When a relay's coil is switched off, magnetism left in the iron can hold the armature down. We need a separator that prevents this, 100,000 a year.

It lies under the armature, a flat steel plate 11 mm wide that ends 13.5 from its pivot edge. The magnet's pole is a flat disc 7 across, centred 10 from the pivot. With the magnet closed, armature and pole face are to stand 0.05 apart; a wider gap costs pull. The return spring offers only about 0.9 N at the pole.

Two plastic studs come through 1.6 holes in the armature, 4.5 from the pivot and 2.8 either side of the middle, and can hold the separator too. The armature rocks directly on the yoke's upright, which reaches from the pivot to 1.5 inside it. That joint must stay iron to iron.

The separator must be non-magnetic, or it would simply become part of the iron path. It is also struck by the pole at every operation. Stainless 304 foil meets both needs if it is ordered annealed, and can be had at 0.05, which is the whole gap allowed. Hard-rolled 304, as thin foil is often sold, is itself magnetic and would take away part of that gap.

The outline is stamped, 10.7 x 9.2. It starts flush with the armature's end at 13.5, which is also the far edge of the pole, and at 9.2 wide it covers the 7 mm disc with 1.1 to spare on each side. The 3 mm corner radii stay outside the disc.

Towards the pivot it stops at 2.8, which is 1.3 short of the yoke's upright. Foil in that joint would lift the armature off its edge and add a second gap to the magnet.

Two 1.6 holes match those in the armature, so the same studs hold both. At least 0.9 of foil remains around them.

CAD program (CadQuery, mm):

```python
"""Residual shim."""

import cadquery as cq

PLAY = 0.1
SHIM = 0.05
NOSE = -13.5
STUDS, STUD_D = [(-4.5, -2.8), (-4.5, 2.8)], 1.5
SHIM_PLATE = [(NOSE, 4.6, 3), (-2.8, 4.6, 1)]

(x0, y0, r0), (x1, y1, r1) = SHIM_PLATE

shim = (
    cq.Workplane("XY")
    .polyline([(x0, -y0), (x1, -y1), (x1, y1), (x0, y0)])
    .close()
    .extrude(-SHIM)
    .edges("|Z and <X")
    .fillet(r0)
    .edges("|Z and >X")
    .fillet(r1)
    .faces(">Z")
    .workplane(origin=(0, 0, 0))
    .pushPoints(STUDS)
    .hole(STUD_D + PLAY)
)

result = shim
```
